This is the outer half of a toy dinosaur's left hind leg, which swings 5° forward and 24° back about a hip axis 80 mm above the floor and must never touch the floor. Measured from where that axis crosses the flat seam with the inner half, the inner half offers three screw seats, 7 mm outside the seam, for 2.6 mm tapping screws: 14 mm forward and 10 down, 16 forward and 28 down, 7.5 back and 62.8 down; a 12 mm knee cap with a 3 mm stem covers the second, and a claw block enters the foot's front 10 mm forward, its neck 16 mm wide, 5.8 high and centred 3.6 mm outside the seam, its underside 68.8 mm down, with shoulders 21 mm wide behind the foot's front wall and a 1.8 mm tongue running 20.5 mm back, under the 7.9 mm tube that carries the inner half's lowest seat and reaches 8.2 mm outside the seam. The leg should look armoured and survive a 0.85 m fall of the 515 g toy; 100,000 are needed a year.

The shell has to close the leg, hold the claws and take knocks, so I mould it in ABS with a 1.6 mm wall. The mould parts on the seam, and everything draws straight outward. Inside corners between walls have a radius of at least 0.8 mm, because a fall loads them first. The bosses and the rib still meet the wall in sharp corners; their roots need a 0.4 mm radius before the mould is made.

Three bosses, 5.2 mm at the tip, come down to the inner half's seats. The knee's pilot hole runs on into the hole for the cap's stem, so one boss serves both.

The slit for the claws grips their neck at its far end and widens at 3° toward the seam, where the mould's halves shut on each other. A rib under the lowest screw holds the tongue up and the inner half's tube holds it down, so the claws can't tilt.

The sole lies 71.6 mm below the hip, which leaves about 7 mm of floor clearance through the swing. The armour is relief only: a plate raised 0.8 mm on the thigh, three vents 0.5 mm deep and a ribbed disc at the ankle.

The part in build123d (millimetres):

```python
"""Left hind leg outer. x runs back, y up from the floor and z outward from the seam; the hip axis stands at x = 185, y = 80."""

import math
from functools import cache
from build123d import *

DRAFT = 1.5
BOSS_DRAFT = 0.6
SHUT_OFF = 3  # lean of the edges on which the halves of a mould shut
CORNER = 0.8  # radius of the inside corners between walls
SHOULDER, HIP = (113, 79), (185, 80)
LEG_X = 36.7
LEG_SEAM = 49
LEGS = dict(
    front=dict(
        pivot=SHOULDER, thigh=[(92.6, 71), (95.8, 84.4), (102.8, 92.6), (113, 95.5), (126, 91), (134, 79), (134, 65), (126, 53.5), (113, 47.8), (100, 48.5), (93.6, 57.5)],
        outward=[(0, 0), (6, 0.65), (12, 2.4), (17, 5.6), (21, 10)], inward=[(0, 0), (5, 0.4), (10, 1.4), (14, 2.9)], crown=(108, 65, 66.5, 85),
        knee=(110, 44, 9, 39.5, 66.8), ankle=(119, 25, 11, 38, 67.3), heel=(129.5, 16, 4.8, 40, 65), toe=(98, 52.3), screws=[(102, 72, 14.3), (117, 17.2, 18), (110, 44, 14.1)],
        blocks=[([(106, 40), (101.4, 15.5), (124, 15.5), (129, 27), (137, 47), (131, 63), (108, 58)], 4, 42.5, 62.5, 2.6),
                ([(98, 9), (126.5, 9), (126.5, 24), (106, 24), (98, 19.5)], 1.5, 37.4, 67.8, 0.8),
                ([(111.5, 8.4), (128, 8.4), (127.3, 27), (106.5, 25)], 1.5, 36.8, 68.6, 0.8),
                ([(102.3, 17), (114, 17), (114, 42), (105, 42)], 1.5, 46, 58.5, 0.8),
                ([(98, 12), (108, 12), (108, 24.6), (98, 23.4)], 1.5, 43.8, 60.8, 0.8)]),
    hind=dict(
        pivot=HIP, thigh=[(155, 62), (157.5, 78), (164.5, 93), (175, 102), (188, 103.5), (200, 97.5), (206, 85), (203.5, 71), (193, 60), (177, 52), (162, 50)],
        outward=[(0, 0), (7, 0.8), (13, 2.3), (18, 4.8), (23, 9)], inward=[(0, 0), (5, 0.4), (10, 1.4), (14, 2.9)], crown=(171, 70, 69.5, 72),
        knee=(169, 52, 9.5, 38.5, 69.6), ankle=(194, 31, 11, 38, 68.2), heel=(203, 19, 4.8, 40, 66), toe=(175, 52.6), screws=[(171, 70, 19), (192.5, 17.2, 18.8), (169, 52, 16.9)],
        blocks=[([(169, 59.5), (180, 40), (181.3, 25), (198.5, 28), (202.5, 50), (195, 70)], 6, 41.5, 63.5, 3),
                ([(175, 9), (199.5, 9), (199.5, 23), (183, 23), (175, 19.5)], 1.5, 37.4, 68.6, 0.8),
                ([(187, 8.4), (201, 8.4), (202, 32), (184.5, 30)], 1.5, 36.8, 69.4, 0.8),
                ([(178, 16), (197, 16), (197, 33.5), (178, 33.5)], 1.5, 39.3, 67, 2.6),
                ([(175, 12), (185, 12), (185, 24.6), (175, 23.4)], 1.5, 44.1, 61.1, 0.8)]))
LEG_WALL, LEG_MEET = 1.6, 7  # the screws' bosses end this far outside the seam
CAP_D, CAP_STEM, ANKLE_DISC = 12, 3, 14
THIGH_VENTS = [(168.6, 86.6), (165.4, 80.8), (162.8, 75)]
THIGH_PLATE, PLATE_STEP = [(163, 58), (166, 68.5), (171, 77.5), (176.5, 86.5), (179, 94), (174, 102), (174, 110), (212, 110), (212, 72), (193, 72), (181, 68), (173.5, 57)], 0.8
CLAW_Z = 11.2
CLAW_NECK = (8, 5.8)
SCREW = (2.6, 2.05, 2.9, 5.5, 5.2)


def refined(points, closed=False):
    """The points of a curve, with one more between each two: on the cubic through its neighbours, eased where they are unevenly spaced."""
    count, out = len(points), []
    near = lambda k: points[k % count] if closed or 0 <= k < count else points[0] * 2 - points[1] if k < 0 else points[-1] * 2 - points[-2]
    for k in range(count - (not closed)):
        a, b, c, d = (near(k + i) for i in (-1, 0, 1, 2))
        ab, bc, cd = (max((q - p).length, 0.01) for p, q in ((a, b), (b, c), (c, d)))
        leave, arrive = ((b - a) * (bc / ab) + (c - b) * (ab / bc)) / (ab + bc), ((c - b) * (cd / bc) + (d - c) * (bc / cd)) / (bc + cd)
        out += [b, (b + c) / 2 + (leave - arrive) * (bc / 8)]
    return out if closed else out + points[-1:]


def skin(sections, inset=0.0, closed=False):
    """A smooth solid through sections of points, its surface moved in by inset. An open section is shut by a straight line."""
    sections = [list(row) for row in zip(*(refined(list(line)) for line in zip(*sections)))]
    count, wires = len(sections[0]), []
    steps = [math.sqrt(sum((row[(j + 1) % count] - row[j]).length for row in sections)) for j in range(count - (not closed))]
    knots = [sum(steps[:j]) for j in range(len(steps) + 1)]
    for i, row in enumerate(sections):
        before, after = sections[max(i - 1, 0)], sections[min(i + 1, len(sections) - 1)]
        middle = sum(row, Vector()) / count
        axis = sum(((a - middle).cross(b - middle) for a, b in zip(row, row[1:] + row[:1])), Vector()).normalized()
        points = []
        for j, point in enumerate(row):
            if closed or 0 < j < count - 1:
                a, b = point - row[j - 1], row[(j + 1) % count] - point
                inward = axis.cross(a * (b.length / a.length) + b * (a.length / b.length)).normalized()
            else:
                inward = (row[count - 1 - j] - point).normalized()
            along = after[j] - before[j]
            points.append(point + inward * inset * min(math.hypot(1, along.dot(inward) / along.dot(axis)), 2.5))
        if closed:
            way = (points[1] - points[-1]) / (steps[0] + steps[-1])
            wires.append(Wire([Edge.make_spline(points + points[:1], [way, way], parameters=knots, scale=False)]))
        else:
            wires.append(Wire([Edge.make_spline(points, parameters=knots), Edge.make_line(points[-1], points[0])]))
    return Solid.make_loft(wires)


def winding(points):
    return math.copysign(1, sum(a[0] * b[1] - a[1] * b[0] for a, b in zip(points, points[1:] + points[:1])))


def inset_points(points, by):
    """The corners of a polygon whose sides are moved in."""
    turn = winding(points)
    corners, out = [Vector(*p[:2]) for p in points], []
    for a, b, c in zip(corners[-1:] + corners, corners, corners[1:] + corners[:1]):
        m, n = (Vector(0, 0, turn).cross(d.normalized()) for d in (b - a, c - b))
        out.append(tuple(b + (m + n) * (by / (1 + m.dot(n))))[:2])
    return out


def outline(points, radius=0.0, inset=0.0):
    """A polygon with round corners, facing up; a radius (one for all, or a list) is less where the sides are too short for it."""
    way = int(winding(points))
    corners, radii = [Vector(*p) for p in inset_points(points, inset)][::way], radius[::way] if isinstance(radius, list) else [radius] * len(points)
    if not radius:
        return Face(Wire.make_polygon(corners))
    arcs = []
    for a, b, c, r in zip(corners[-1:] + corners, corners, corners[1:] + corners[:1], radii):
        u, v = (a - b).normalized(), (c - b).normalized()
        run = min(r / math.tan(math.radians(u.get_angle(v)) / 2), 0.46 * (a - b).length, 0.46 * (c - b).length)
        arcs.append(Edge.make_tangent_arc(b + u * run, -u, b + v * run))
    return Face(Wire([e for a, b in zip(arcs, arcs[1:] + arcs[:1]) for e in (a, Edge.make_line(a @ 1, b @ 0))]))


def prism(face, z0, z1):
    """A face of the xy plane drawn straight from z0 to z1."""
    return Solid.extrude(face.moved(Location((0, 0, z0))), (0, 0, z1 - z0))


def pad(face, z0, z1, draft=DRAFT, edge=0.0):
    """A face of the xy plane drawn from z0 to z1, narrowing by its draft, with a radius round its far edge."""
    solid = Solid.extrude_taper(face, (0, 0, abs(z1 - z0)), draft)
    if edge:
        solid = solid.fillet(edge, solid.faces().sort_by(Axis.Z)[-1].edges())
    return (solid if z1 > z0 else solid.mirror(Plane.XY)).moved(Location((0, 0, z0)))


def eased(solid, radius=CORNER):
    """A room whose flat roof meets its walls in a radius."""
    return solid.fillet(radius, solid.faces().sort_by(Axis.Z)[-1].edges())


def oblong(x0, x1, y0, y1, radius=0.0):
    return outline([(x0, y0), (x1, y0), (x1, y1), (x0, y1)], radius)


def disc(at, d):
    return Face(Wire.make_circle(d / 2, Plane((*at[:2], 0))))


def peg(at, d, z0, z1, draft=BOSS_DRAFT):
    """A round post or hole that is d across at z0 and narrows toward z1; with a negative draft it widens."""
    place, height = Plane((*tuple(at)[:2], z0), x_dir=(0.6, 0.8, 0), z_dir=(0, 0, z1 - z0)), abs(z1 - z0)
    if not draft:
        return Solid.make_cylinder(d / 2, height, place)
    return Solid.make_cone(d / 2, d / 2 - height * math.tan(math.radians(draft)), height, place)


def turned(profile, at=(0, 0)):
    """A solid of revolution about an upright axis, from (radius, z) corners."""
    return Solid.revolve(Face(Wire.make_polygon([(r, 0, z) for r, z in profile])), 360, Axis.Z).moved(Location((*at[:2], 0)))


def beyond(point, way, size=400):
    """All that lies on one side of a plane."""
    place = Plane(point, z_dir=way)
    return Solid.make_box(2 * size, 2 * size, size, Plane(place.from_local_coords((-size, -size, 0)), place.x_dir, place.z_dir))


def above(z):
    return beyond((0, 0, z), (0, 0, 1))


def below(z):
    return beyond((0, 0, z), (0, 0, -1))


def slot(a, b, width):
    """A round-ended slot between two centres."""
    a, b = Vector(*a), Vector(*b)
    u = (b - a).normalized() * (width / 2)
    v = Vector(-u.Y, u.X)
    return Face(Wire([Edge.make_line(a - v, b - v), Edge.make_three_point_arc(b - v, b + u, b + v), Edge.make_line(b + v, a + v), Edge.make_three_point_arc(a + v, a - u, a - v)]))


def polar(radius, angle, centre=(0, 0)):
    return centre[0] + radius * math.cos(math.radians(angle)), centre[1] + radius * math.sin(math.radians(angle))


def ball(centre, radius):
    """A sphere whose seam lies underneath."""
    return Solid.make_sphere(radius, Plane(centre, x_dir=(0, 0, -1), z_dir=(0, 1, 0)))


def boss(at, tip, root, screw=SCREW):
    """The boss that a screw cuts into, from its tip to its root in the wall."""
    return peg(at, screw[4], tip, root, -BOSS_DRAFT)


def pilot(at, tip, floor, screw=SCREW):
    return peg(at, screw[1] + 0.08, tip, floor)


def inside(features, form):
    """Bosses and ribs, cut off where they run into the wall; form is the wall's middle."""
    outside = above(-0.5).cut(form)
    return [piece for feature in features for piece in feature.cut(outside).solids()]


def thigh(which, way, inset=0.0):
    leg = LEGS[which]
    middle = sum((Vector(*p) for p in leg["thigh"]), Vector()) / len(leg["thigh"])
    rings = [[p + (middle - p).normalized() * shrink + Vector(0, 0, z - 1) for p in map(Vector, leg["thigh"])] for z, shrink in leg["outward" if way > 0 else "inward"]]
    x, y, crown, radius = leg["crown"]
    dome = lambda raised: ball((x, y, crown - LEG_SEAM - radius), radius - inset + raised)
    top = dome(0).fuse(dome(PLATE_STEP) & prism(outline(THIGH_PLATE, 12), 0, 30)) if which == "hind" and not inset else dome(0)
    form = skin(rings, inset, closed=True) & (top if way > 0 else below(LEG_SEAM - LEG_X - inset))
    return eased(form.solid()) if inset == LEG_WALL else form


@cache
def leg_form(which, way, inset=0.0):
    """The outer (way 1) or inner (way -1) half of a left leg, from its seam at z = 0 upward, in the side view's x and y."""
    leg = LEGS[which]
    reach = lambda inner, outer: (outer - LEG_SEAM if way > 0 else LEG_SEAM - inner) - inset
    corner = CORNER * (inset == LEG_WALL)
    with BuildPart() as form:
        add(thigh(which, way, inset))
        for points, radius, inner, outer, edge in leg["blocks"]:
            add(pad(outline(points, max(radius - inset, 1.2), inset), -1, reach(inner, outer), 1, edge - inset if inset + 0.3 < edge < radius - 0.5 else corner if inset else 0.8))
        for x, y, radius, inner, outer in (leg["knee"], leg["ankle"]):
            add(pad(disc((x, y), 2 * (radius - inset)), -1, reach(inner, outer), 1, corner if inset else 1.4))
        x, y, _, inner, outer = leg["ankle"]
        face, r = reach(inner, outer), ANKLE_DISC / 2 - inset
        hub = turned([(0, face - 1), (r, face - 1), (r - 0.3, face + 1.7), (r - 2.4, face + 1.9), (r - 2.8, face + 2.4), (0, face + 2.6)], (x, y + 0.5))
        add(hub.fillet(corner, hub.edges().filter_by(GeomType.CIRCLE).sort_by(SortBy.RADIUS)[-2:-1]) if corner else hub)
        if not inset:  # four ribs cross the ankle's ring; on the inner half only, the knee has a disc round its screw
            add([pad(slot(*(polar(far, 45 + 90 * k, (x, y + 0.5)) for far in (4.3, 6.1)), 1), face + 1, face + 2.35, 5) for k in range(4)])
            add([peg(leg["knee"], CAP_D, reach(*leg["knee"][3:]) - 0.3, reach(*leg["knee"][3:]) + 0.7, 20)] * (way < 0))
        x, y, radius, inner, outer = leg["heel"]
        add(pad(slot((x - 6, y), (x, y), 2 * (radius - inset)), -1, reach(inner, outer), 1, corner if inset else 1.4))
    return form.part


def claw_slit(which, way):
    """It grips the claws' neck at its far end, and widens toward the seam."""
    y, x = LEGS[which]["toe"]
    depth = CLAW_NECK[0] + 0.2 + way * (x - LEG_SEAM)
    grown = 0.03 + (depth + 1) * math.tan(math.radians(SHUT_OFF))
    return pad(oblong(y - 0.3 - grown, y + LEG_WALL + 0.9 + grown, CLAW_Z - grown, CLAW_Z + CLAW_NECK[1] + grown), -1, depth, SHUT_OFF)


def leg_shell(which, way, extras):
    y = LEGS[which]["screws"][1][0]
    rest = pad(oblong(y - 0.9, y + 0.9, 8.6, CLAW_Z + 0.1), 22, 0, BOSS_DRAFT)  # the claws' tongue lies between this rib and the inner half's tube round the screw
    with BuildPart() as shell:
        add(leg_form(which, way))
        add([below(0), claw_slit(which, way)], mode=Mode.SUBTRACT)
        add(leg_form(which, way, LEG_WALL), mode=Mode.SUBTRACT)
        add(inside([rest, *extras], leg_form(which, way, LEG_WALL / 2)))
    return shell.part


def cap_seat(at, face, d, depth=5):
    """The recess and hole in which a black cap is cemented, with room for its gate's mark."""
    return [peg(at, d + 0.9, face - 0.5, face + 6, -3), peg(at, CAP_STEM, face - depth, face, 0)]


which = "hind"
side = 1

leg = LEGS[which]
knee, face = leg["knee"][:2], leg["knee"][4] - LEG_SEAM
with BuildPart() as shell:
    add(leg_shell(which, 1, [boss(at, LEG_MEET, 25) for at in leg["screws"]]))
    add([pilot(at, LEG_MEET, at[2]) for at in leg["screws"]], mode=Mode.SUBTRACT)
    add(cap_seat(knee, face, CAP_D, face - leg["screws"][2][2]), mode=Mode.SUBTRACT)
    if which == "hind":
        under = thigh(which, 1, 0.5)
        add([prism(outline([(x - 2.2, y - 1.4), (x + 1.2, y - 2.2), (x + 2.2, y + 1.4), (x - 1.2, y + 2.2)], 0.4), 12, 30).cut(under) for x, y in THIGH_VENTS], mode=Mode.SUBTRACT)
    if side < 0:
        mirror(about=Plane.XY, mode=Mode.REPLACE)

result = shell.part
```
